Behind a welding robot's elbow, a belt drive and a bundle of cables need a lid that keeps out dust, water splashes and hot spatter (IP54). It closes on a flat plate with a 1 mm gasket squeezed to 0.8 mm; measured from the forearm's axis, the plate is 122 mm wide, reaches 61 mm up and 101 mm down with 46 mm corners, and has M4 threads at (±54.5, 10), (±54.5, −46), (0, 54.5) and (0, −94.5). Four sunk screws at (±44, 44) and (±44, −84) hold the plate itself, and their holes must be sealed too; near the axis the cables rise 41.5 mm above the plate, and 300 lids a year are required.

Spatter would burn a plastic lid, and a deep drawn one would need dear tools for 300 a year. I cast it in A356 with a sand core, mill only the gasket face and the notches down to the screw seats, and drill the six holes.

It is 46 mm high with a 4 mm crown. With the gasket, that gives 42.8 mm inside, 1.3 mm more than the cables need. The walls are 4.5 mm at the rim and lean by 2° so that the pattern draws. A 30 mm round on the outside leads into the crown.

The six cover screws stand in bosses whose seats are only 9 mm above the face. Notches open these seats to the outside, so short screws do and a key reaches them. Four more bosses have no screws: they press the gasket round the plate's own screw heads and seal them.

The model, in build123d:

```python
"""Elbow cover. The origin is where the forearm's axis meets the gasket face; y is the brief's up, and z, the program's up, points away from the plate."""

import math
from functools import cache
from typing import NamedTuple
from build123d import *

DRAFT = 1.5  # degrees, where no other draft is given; this lid has 2
LEAD = 0.5  # lead-in chamfer of bores and spigots
POINT = 140  # drill point, degrees
CLEAR = {3: 3.4, 4: 4.5, 5: 5.5, 6: 6.6, 8: 9, 10: 11, 12: 13.5, 14: 15.5, 16: 18}
SUB = Mode.SUBTRACT


def grid(us, vs):
    return [(u, v) for u in us for v in vs]


def oblong(u0, u1, v0, v1, r=0):
    return [(u0, v0, r), (u1, v0, r), (u1, v1, r), (u0, v1, r)]


def stadium(u0, u1, r):
    """A slot between two centres on the u axis."""
    return oblong(u0 - r, u1 + r, -r, r, r)


def level(z, way=1, x=0, y=0):
    """A plane that looks up (1) or down (-1)."""
    return Plane((x, y, z), (1, 0, 0), (0, 0, way))


def outline(points, plane=Plane.XY):
    """A face within corners (u, v), or (u, v, radius) where they are rounded."""
    corners, ends, edges = [Vector(*p[:2]) for p in points], [], []
    for k, p in enumerate(points):
        at, r = corners[k], p[2] if len(p) > 2 else 0
        a, b = (corners[k - 1] - at).normalized(), (corners[(k + 1) % len(points)] - at).normalized()
        half = math.radians(a.get_angle(b)) / 2
        ends.append((at + a * (r / math.tan(half)), at + (a + b).normalized() * (r / math.sin(half) - r), at + b * (r / math.tan(half))) if r else (at, None, at))
    for (start, middle, end), following in zip(ends, ends[1:] + ends[:1]):
        if middle is not None:
            edges.append(Edge.make_three_point_arc(start, middle, end))
        if (following[0] - end).length > 1e-6:
            edges.append(Edge.make_line(end, following[0]))
    face = Face(Wire(edges))
    return plane.location * (face if face.normal_at().Z > 0 else -face)


def disc(d, plane=Plane.XY, at=(0, 0)):
    return plane.location * Pos(*at) * Face(Wire.make_circle(d / 2))


def spin(profile, plane=Plane.XY, mode=Mode.ADD):
    """Revolves corners (radius, height) about the plane's normal."""
    return revolve(outline(profile, Plane(plane.origin, plane.x_dir, -plane.y_dir)), Axis(plane.origin, plane.z_dir), mode=mode)


def drafted(sketch, plane, *heights, mode=Mode.ADD, draft=DRAFT):
    """Extrudes from the plane to each height, narrowing by the draft."""
    for height in heights:
        face = outline(sketch, plane) if isinstance(sketch, list) else disc(sketch, plane)
        extrude(face if height > 0 else -face, abs(height), taper=draft, mode=mode)


class Flat(NamedTuple):
    """A face: all that stands over it, within the sketch and outside the island's diameter, is cut away."""
    plane: Plane
    sketch: list | float
    height: float
    island: float = 0


class Bore(NamedTuple):
    """Steps (diameter, depth); fits: the diameters that are H7, with a lead-in at each mouth."""
    plane: Plane
    steps: list
    fits: tuple = ()


class Groove(NamedTuple):
    """A face groove for an O-ring."""
    plane: Plane
    bore: float
    cord: float

    width = property(lambda self: self.cord * 1.4)
    depth = property(lambda self: self.cord * 0.8)


class Holes(NamedTuple):
    """Equal holes: "clear", "tap" or "ream"; seat: (diameter, height) of a spot face or counterbore whose floor is the plane."""
    plane: Plane
    at: list
    d: float
    depth: float
    kind: str = "clear"
    through: bool = False
    seat: tuple = ()
    pitch: float = 0

    @property
    def drill(self):
        return self.d - 0.15 if self.kind == "ream" else round(self.d - self.pitch, 2)

    @property
    def drill_depth(self):
        return self.depth if self.through else self.depth + (0.6 if self.kind == "ream" else 3 * self.pitch)

    def places(self, lift=0.0):
        return [self.plane.location * Pos(u, v, lift) for u, v in self.at]


def clearance(plane, at, m, depth, seat=()):
    return Holes(plane, at, CLEAR[m], depth, "clear", True, seat)


def machine(*features):
    """Cuts features into the part that is being built."""
    for f in features:
        if isinstance(f, Flat):
            face = outline(f.sketch, f.plane) if isinstance(f.sketch, list) else disc(f.sketch, f.plane)
            extrude(face.cut(disc(f.island, f.plane)).faces() if f.island else face, f.height, f.plane.z_dir, mode=SUB)
        elif isinstance(f, Groove):
            spin(oblong(f.bore / 2, f.bore / 2 + f.width, -f.depth, 0), f.plane, SUB)
        elif isinstance(f, Bore):
            profile, top = [(0, 0)], 0
            for d, depth in f.steps:
                profile += [(d / 2 + LEAD, -top), (d / 2, -top - LEAD)] if d in f.fits else [(d / 2, -top)]
                profile, top = profile + [(d / 2, -depth)], depth
            spin(profile + [(0, -top)], f.plane, SUB)
        else:
            profile = [(0, f.seat[1]), (f.seat[0] / 2, f.seat[1]), (f.seat[0] / 2, 0)] if f.seat else [(0, 0)]
            profile += [(f.d / 2, 0), (f.d / 2, -f.depth if f.kind == "tap" else -f.drill_depth)]
            if f.kind == "tap" and not f.through:
                profile += [(f.drill / 2, -f.depth), (f.drill / 2, -f.drill_depth)]
            profile += [(0, -f.drill_depth - (0 if f.through else f.drill / 2 / math.tan(math.radians(POINT / 2))))]
            hole = spin(profile, mode=Mode.PRIVATE)
            add([place * hole for place in f.places()], mode=SUB)


ELBOW_RIM = (61, -101, 61, 46)  # half width, bottom and top about the forearm's axis, corner radius
PLATE_SCREWS = grid((-44, 44), (-84, 44))


def elbow_rim(inset=0.0):
    half, bottom, top, r = ELBOW_RIM
    return oblong(inset - half, half - inset, bottom + inset, top - inset, r - inset)


COVER_STOCK = 2
ELBOW_COVER_HEIGHT, ELBOW_COVER_SEAT = 46, 9
ELBOW_COVER_SCREWS = [*grid((-54.5, 54.5), (-46, 10)), (0, 54.5), (0, -94.5)]
ELBOW_COVER_FACE = Flat(level(0, -1, y=-40), elbow_rim(-4), COVER_STOCK)
ELBOW_COVER_HOLES = clearance(level(ELBOW_COVER_SEAT), ELBOW_COVER_SCREWS, 4, ELBOW_COVER_SEAT)
ELBOW_COVER_NOTCHES = [Flat(Plane((u, v, ELBOW_COVER_SEAT), (u, 0, 0) if u else (0, v, 0), (0, 0, 1)), stadium(0, 12, 4.2), ELBOW_COVER_HEIGHT - ELBOW_COVER_SEAT) for u, v in ELBOW_COVER_SCREWS]


def cover_room(plan, height, corner, screws=(), boss=0):
    """The core of a cover: the room between its screw bosses, with the print below the rim."""
    with BuildPart() as room:
        extrude(plan, height, taper=2)
        fillet(room.faces().sort_by(Axis.Z)[-1].edges(), corner)
        extrude([-face for face in plan.faces()], 20, taper=3)
        for u, v in screws:
            spin([(0, 0), (boss, 0), (boss + 0.035 * height, height), (0, height)], level(plan.center().Z, x=u, y=v), SUB)
    return room.part


@cache
def elbow_cover_outside():
    with BuildPart() as body:
        drafted(elbow_rim(), level(-COVER_STOCK), ELBOW_COVER_HEIGHT + COVER_STOCK, draft=2)
        fillet(body.faces().sort_by(Axis.Z)[-1].edges(), 30)
    return body.part


@cache
def elbow_cover_room():
    return cover_room(outline(elbow_rim(4.5), level(-COVER_STOCK)), ELBOW_COVER_HEIGHT + COVER_STOCK - 4, 26, ELBOW_COVER_SCREWS + PLATE_SCREWS, 7.5)  # bosses also press the gasket round the plate's own screws


@cache
def make_elbow_cover():
    with BuildPart() as cover:
        add(elbow_cover_outside())
        add(elbow_cover_room(), mode=SUB)
        machine(ELBOW_COVER_FACE, *ELBOW_COVER_NOTCHES, ELBOW_COVER_HOLES)
    return cover.part


result = make_elbow_cover()
```
